To take a robot's print head out, the crew first loosens the front half of its clamp, which is this piece. The head is 156 x 42 mm with round ends; from its centre, the clamp parts on planes that run forward and outward at 45° from the centres of the round ends; the rear half ends 0.5 mm behind them, and its ring is 33 mm high. Four M3 x 30 screws cross these planes squarely, 74 mm to each side and 17 mm forward, 7 and 26 mm above the clamp's lower face, with their nuts 9 mm behind the planes. A knock on the head's foot, 135 N at 39 mm below the clamp, tips the head's top forward against the bar. Ink and dust are about; 20 a year.

The knock tips the head over the rear half's lower edge, and the head presses harder the higher it meets the bar. It reaches 32 mm up, so its push centres two thirds up, at 21.3 mm, and the bar feels some 135 x 39 / 21.3 = 247 N. It spans 148 mm between its screws. With 10 mm of thickness in front and 33 mm of height, it sees 247 x 148 / 4 / 550 = 17 MPa, or about twice that if only the upper half works. PA12 bears some 45 MPa, and powder printing makes the slanted screw seats without extra set-ups.

Its inside follows the head's round-ended outline, so it grips on the whole front. The outer corners are cut at 45°, square to the parting planes. The screw heads sit in open-sided seats 6 mm wide, 16 mm from the parting, where a key reaches them slantwise from the front: 16 + 9 mm of grip leaves 5 mm of a 30 mm screw for the nut.

The bar stops 0.5 mm short of each parting plane, so tightening closes on the head and not on the other half.

The part in build123d (millimetres):

```python
"""Clamp bar. x and y from the head's centre, with the front toward -y; z from the head's nozzle face, 59 below the bar's lower face."""

import math
from build123d import *

HEAD_W = 156
HEAD_R = 21
HEAD_END = HEAD_W / 2 - HEAD_R
CLAMP_Z, CLAMP_HALF, CLAMP_FRONT, CLAMP_BACK, CLAMP_CHAMFER = (59, 92), 83, -31, 26, 18
CLAMP_SCREW_R, CLAMP_SCREW_Z, CLAMP_SEAT, CLAMP_NUT, CLAMP_SLIT = 24.4, (66, 85), -16, 9, 1
CLEARANCE = {2: 2.4, 2.5: 2.9, 3: 3.4, 4: 4.5, 5: 5.5, 6: 6.6}
CENTRE = [(0, 0)]
CUT = Mode.SUBTRACT


def corners_of(width, height):
    return [(sx * width / 2, sy * height / 2) for sx, sy in ((-1, -1), (1, -1), (1, 1), (-1, 1))]


def shifted(spots, *origins):
    return [(ox + x, oy + y) for ox, oy in origins for x, y in spots]


def outline(corners):
    """A face inside corners (x, y) or (x, y, radius)."""
    marks = []
    for before, here, after in zip([corners[-1], *corners], corners, [*corners[1:], corners[0]]):
        p, radius = Vector(*here[:2]), here[2] if len(here) > 2 else 0
        a, b = (Vector(*before[:2]) - p).normalized(), (Vector(*after[:2]) - p).normalized()
        half = math.radians(a.get_angle(b)) / 2
        marks.append([p + a * radius / math.tan(half), p + (a + b).normalized() * radius * (1 / math.sin(half) - 1), p + b * radius / math.tan(half)] if radius else [p])
    return joined(marks)


def wrapped(circles):
    """A face inside a band laid anticlockwise round circles (x, y, radius)."""
    normals = [math.atan2(b[1] - a[1], b[0] - a[0]) - math.acos((a[2] - b[2]) / math.dist(a[:2], b[:2])) for a, b in zip(circles, [*circles[1:], circles[0]])]
    marks = []
    for (x, y, r), start, end in zip(circles, [normals[-1], *normals], normals):
        sweep = (end - start) % math.tau
        marks.append([Vector(x + r * math.cos(start + f * sweep), y + r * math.sin(start + f * sweep)) for f in ((0, 0.5, 1) if r else (0,))])
    return joined(marks)


def joined(marks):
    """A face from points and three-point arcs, with straight lines between them."""
    edges = []
    for mark, following in zip(marks, [*marks[1:], marks[0]]):
        edges += [Edge.make_three_point_arc(*mark)] if len(mark) == 3 else []
        edges += [Edge.make_line(mark[-1], following[0])] if (mark[-1] - following[0]).length > 1e-6 else []
    return Face(Wire(edges))


def oblong(width, height, radius=0, at=(0, 0)):
    return outline([(x, y, radius) for x, y in shifted(corners_of(width, height), at)])


def slot(a, b, width):
    return wrapped([(*a, width / 2), (*b, width / 2)])


def pad(faces, low, high, on=Plane.XY, mode=Mode.ADD):
    """Extrudes one sketch or several between two heights over a plane."""
    extrude([on.offset(min(low, high)) * f for f in (faces if isinstance(faces, list) else [faces])], abs(high - low), dir=on.z_dir, mode=mode)


def rods(d, low, high, spots=CENTRE, on=Plane.XY, mode=Mode.ADD):
    with Locations(*[on.location * Pos(x, y, (low + high) / 2) for x, y in spots]):
        Cylinder(d / 2, abs(high - low), mode=mode)


def holes(d, low, high, spots=CENTRE, on=Plane.XY):
    rods(d, low, high, spots, on, CUT)


def stadium(radius):
    return slot((-HEAD_END, 0), (HEAD_END, 0), 2 * radius)


def clamp_screw_plane(s):
    """z runs along a clamp screw toward its nut, from the slit; y is up."""
    out = math.sqrt(0.5)
    return Plane(origin=(s * (HEAD_END + CLAMP_SCREW_R * out), -CLAMP_SCREW_R * out, 0), x_dir=(-out, s * out, 0), z_dir=(s * out, out, 0))


def clamp_ring(front):
    """The clamp's ring round the head, parted at two slits across its cut corners."""
    reach, shift = 40, CLAMP_SLIT / math.sqrt(2) * (-1 if front else 1)
    pad(outline([(-CLAMP_HALF, CLAMP_BACK, 2), (-CLAMP_HALF, CLAMP_FRONT + CLAMP_CHAMFER), (CLAMP_CHAMFER - CLAMP_HALF, CLAMP_FRONT), (CLAMP_HALF - CLAMP_CHAMFER, CLAMP_FRONT),
                 (CLAMP_HALF, CLAMP_FRONT + CLAMP_CHAMFER), (CLAMP_HALF, CLAMP_BACK, 2)]), *CLAMP_Z)
    pad(stadium(HEAD_R), *CLAMP_Z, mode=CUT)
    pad(outline([(-HEAD_END, shift), (-HEAD_END - reach, shift - reach), (HEAD_END + reach, shift - reach), (HEAD_END, shift)]), *CLAMP_Z, mode=Mode.INTERSECT if front else CUT)
    for s in (-1, 1):
        spots = [(0, z) for z in CLAMP_SCREW_Z]
        holes(CLEARANCE[3], -25, 25, spots, clamp_screw_plane(s))
        if front:  # seats for the heads
            pad([slot((0, z), (-s * 8, z), 6) for z in CLAMP_SCREW_Z], -30, CLAMP_SEAT, clamp_screw_plane(s), CUT)
        else:  # traps for the nuts
            pad([oblong(15, 5.8, 0, (-s * 4, z)) for z in CLAMP_SCREW_Z], CLAMP_NUT, 30, clamp_screw_plane(s), CUT)


with BuildPart() as bar:
    clamp_ring(True)

result = bar.part
```
